- Bonnet panel of a toy car. It rides on a cannon, which lifts it 38.7 mm and carries it 19.3 mm back.
- Datum: car shut; x toward the tail from 67 mm behind the front axle, y from the centre line, z from the ground.
- Opening in the body: front edge at x -106.3, half-width 10.2 there and 13.9 at x -78.
- The next panel starts at x -81.4 on the centre line and -77.6 at y ±13.3.
- Surface on the centre line: z 32.5 at x -106, 37.5 at -92, 41 at -80.
- The cannon's two halves close on it from the sides. They leave a groove 3.16 mm wide, x -92.8 to -82.4, from z 26 to 30.9, with 2.2 mm pegs at x -90.5 and -84.7, z 28.6.
- A child may press it down with about 5 N.
- Needed: 200,000 a year.

No fastener may show on a bonnet, and the cannon's halves close on this panel anyway, so I let them hold it. Under the 1.5 mm skin stands a keel, 2.8 mm thick and 10.2 mm long, that drops into the groove. Two 2.3 mm holes take the pegs, and once the halves are shut the panel can't lift off. The pegs' 0.1 mm of play over the keel's 2.8 mm still lets it rock by about 2 degrees, which is just under 0.5 mm at its widest edge.

Pressing on one edge would bend the skin at the keel. A single gusset across the middle spreads that load to 8 mm on each side. It starts above the mount's top, and it is only about 0.8 mm thick, to spare the visible face.

A solid keel would make that face sink all the same. It would be 3 mm thick where it meets the skin, twice the skin itself; in ABS about 60%, or 0.9 mm, is the most. So the keel is cored from below up to the skin, with two pockets 1.5 mm wide and 4.1 mm long at the mouth, one on each side of the gusset. They narrow upward while the keel widens, so its walls grow from 0.65 mm at the mouth to about 0.9 mm at the skin. The pegs pass through both side walls, which are 0.7 mm thick there.

The outline keeps 0.4 mm or more to the body at the sides and about 1 mm at the front. A low ridge runs along the centre.

The piece is moulded in red ABS and parted along the skin. Side pins form the keel's holes, and shut against the two steel blades that form its pockets. The blades are slender, up to 12.5 mm long, so they are hardened inserts that can be replaced.

The model, in CadQuery:

```python
"""Hood. The hood panel as it lies shut, on the keel that the cannon's halves grip."""

import math
import cadquery as cq

WALL = 1.5
SLIGHT = 0.6
SILL_Z = 7
LINES = [
    (-120, 23.5, (9, 23), (19, 22), (29, 21), (37, 19), (43, 14), 45),
    (-106, 32.5, (11, 32), (22, 29.5), (32, 28.5), (39, 26), (45, 18), 46.5),
    (-92, 37.5, (13, 37), (25, 34.5), (36, 37.5), (44, 35.5), (47.5, 22), 48.5),
    (-80, 41, (15, 40.5), (28, 38), (39, 42), (46, 40.5), (48.5, 26), 49.5),
    (-67, 45, (19, 43.5), (31, 41.5), (40, 44.5), (46, 43), (48.5, 28), 49.5),
    (-53, 50.5, (26, 46), (34, 44), (40.5, 44.5), (46, 42.5), (48, 28), 49),
    (-36, 57.5, (28, 52), (36, 48.5), (40.5, 45), (44.5, 42), (46, 26), 48),
    (-21, 62.5, (27, 58), (35, 53.5), (40, 45.5), (44, 42.5), (45.5, 25), 47.8),
    (-6, 64.8, (26, 62), (34, 57), (40, 46), (44, 43), (45.5, 25), 47.8),
    (10, 65, (25, 62.5), (33.5, 57.5), (40, 46.5), (44, 43.5), (45.5, 25), 47.8),
    (28, 64.3, (21, 62), (32, 57), (40, 47), (44.5, 44), (46, 25), 48),
    (44, 62, (15, 60.5), (29, 56), (40, 49), (46, 45.5), (47.5, 26), 48.7),
    (60, 58.5, (11, 57.8), (27, 55), (40, 52), (46.5, 48.5), (48.5, 29), 49.5),
    (76, 55, (10, 54.7), (26, 54), (39, 53.5), (46, 50.5), (48.5, 30), 49.5),
    (94, 52.5, (10, 52.3), (25, 52.5), (37, 52.5), (44.5, 49.5), (48, 30), 49),
    (118, 47, (10, 46.8), (23, 47), (33, 46.5), (40, 44), (45, 28), 46.5),
]
SINK = ((0, 1.05), (0.2, 1.05), (0.45, 1.05), (0.55, 1.05), (0.9, 0.8), (1, 0.1), (1, 0))  # how far in and down each line moves for 1 of wall
BULGE = (0.02, 0.04, 0.06, 0.025, 0)  # crown of the panels between the lines, as a part of their width
HOOD = [(-105.2, 0), (-105.2, 9.8), (-78.4, 13.3), (-82.2, 0)]
LIFT = (19.3, 38.7)  # from the closed car to the raised cannon
HOOD_PEGS = ((-71.2, 67.3), (-65.4, 67.3))
HOOD_PEG = 2.2
KEEL_X = (-73.4, -63.2)
KEEL_Z = 64.7
KEEL_W = 2.8
KEEL_WALL = 0.65  # round the keel's pockets, at their mouth


def block(x0, x1, width, z, height, draft):
    """A block centred on y = 0 that stands on z; it narrows by the draft as it goes."""
    by = 2 * height * math.tan(math.radians(draft))
    return (
        cq.Workplane("XY", origin=((x0 + x1) / 2, 0, z))
        .rect(x1 - x0, width)
        .workplane(offset=height)
        .rect(x1 - x0 - by, width - by)
        .loft(ruled=True)
    )


def between(rows, x):
    """The row of sizes at x, on curves that pass through all rows and never overshoot them."""
    k = max(i for i, r in enumerate(rows[:-1]) if r[0] <= x or i == 0)
    rates = [[(v - u) / (b[0] - a[0]) for u, v in zip(a, b)] for a, b in zip(rows, rows[1:])]
    slopes = [rates[0], *([2 * p * q / (p + q) if p * q > 0 else 0 for p, q in zip(a, b)] for a, b in zip(rates, rates[1:])), rates[-1]]
    h = rows[k + 1][0] - rows[k][0]
    t = (x - rows[k][0]) / h
    return [
        (1 + 2 * t) * (1 - t) ** 2 * a + t * (1 - t) ** 2 * h * p + t * t * (3 - 2 * t) * b + t * t * (t - 1) * h * q
        for a, b, p, q in zip(rows[k], rows[k + 1], slopes[k], slopes[k + 1])
    ]


def skin(depth=0.0):
    """The coachwork as one solid, or all that lies deeper than depth under its surface."""
    rows = [(r[0], 0, r[1], *r[2], *r[3], *r[4], *r[5], *r[6], r[7], SILL_Z - 2 - depth) for r in LINES]
    sections, count = [], 22
    for k in range(count):
        x, *sizes = between(rows, rows[0][0] + (rows[-1][0] - rows[0][0]) * k / (count - 1))
        right = [cq.Vector(x, y - depth * dy, z - depth * dz) for y, z, (dy, dz) in zip(sizes[::2], sizes[1::2], SINK)]
        panels = [(a, (a + b) * 0.5 + cq.Vector(1, 0, 0).cross(b - a) * crown, b) for a, b, crown in zip(right[1:], right[2:], BULGE)]
        left = [[cq.Vector(p.x, -p.y, p.z) for p in panel[::-1]] for panel in panels[::-1]]
        edges = [
            cq.Edge.makeSpline(list(panel), parameters=[0, 0.5, 1])
            for panel in (*left, (left[-1][-1], right[0], right[1]), *panels)
        ]
        sections.append(cq.Wire.assembleEdges([*edges, cq.Edge.makeLine(right[-1], left[0][0])]))
    return cq.Solid.makeLoft(sections)


def layer(outer, inner, within):
    """The part of a solid that lies between two depths under the coachwork's surface."""
    return within.intersect(skin(outer)).cut(skin(inner))


def column(points, z=18):
    """All that stands over an outline seen from above, given by its half."""
    return cq.Workplane("XY", origin=(0, 0, z)).polyline(points).mirrorX().extrude(80 - z)


x0, x1 = (x - LIFT[0] for x in KEEL_X)
z = KEEL_Z - LIFT[1]
middle = (x0 + x1) / 2

hood = layer(0, WALL, column(HOOD))
hood = hood.union(layer(-0.4, 1, column([(-104, 0), (-104, 0.6), (-85, 3), (-85, 0)])))  # centre ridge

keel = block(x0, x1, KEEL_W, z, 18, -SLIGHT).intersect(skin(0.7))
for a, b in ((x0 + KEEL_WALL, middle - KEEL_WALL / 2), (middle + KEEL_WALL / 2, x1 - KEEL_WALL)):
    keel = keel.cut(block(a, b, KEEL_W - 2 * KEEL_WALL, z - 0.1, 18, SLIGHT))  # the skin closes the pockets; they keep it from sinking
hood = hood.union(keel)

gusset = (
    cq.Workplane("YZ", origin=(x0, 0, 0))
    .polyline([(0, z + 7), (KEEL_W / 2, z + 7), (8, z + 11), (8, z + 17), (0, z + 17)])
    .mirrorY()
    .extrude(x1 - x0)
    .intersect(block(middle - 0.3, middle + 0.3, 18, z, 18, -SLIGHT))
    .intersect(skin(0.8))
)
hood = hood.union(gusset)

pegs = (
    cq.Workplane("XZ")
    .pushPoints([(u - LIFT[0], v - LIFT[1]) for u, v in HOOD_PEGS])
    .circle((HOOD_PEG + 0.1) / 2)
    .extrude(3, both=True)
)
result = hood.cut(pegs)
```
